- Identifies a small servo on its sloping front face.
- Seat: a flat recess in black ABS, 11.1 x 6.9 mm and 0.15 mm deep, with 0.65 mm corner radii. Datum: centre of the recess floor.
- The face slopes at 32° and is touched whenever the servo is handled or fitted.
- Conditions: indoors, 0 to 40 °C, dust, and now and then greasy fingers.
- It carries no load and must stay on for the servo's life without its edges lifting.
- Applied at the end of assembly, 200,000 a year.

Fingers and grease would soon spoil paper, so the label is self-adhesive PET film, die-cut from the roll.

At 10.8 x 6.6 mm it leaves 0.15 mm all round in the recess, enough to place it quickly without an edge riding up the side. The film is 0.1 mm thick in a recess of 0.15 mm, so its surface lies slightly below the case and a passing finger does not catch the edge.

Corners of 0.5 mm follow the recess with the same margin and peel less easily than sharp ones.

CAD program (CadQuery, mm):

```python
"""Label."""

import cadquery as cq

FILM_T, FILM_R = 0.1, 0.5
LABEL_W = 10.8
LABEL_H = 6.6

result = (
    cq.Workplane("XY")
    .rect(LABEL_W, LABEL_H)
    .extrude(FILM_T)
    .edges("|Z")
    .fillet(FILM_R)
)
```
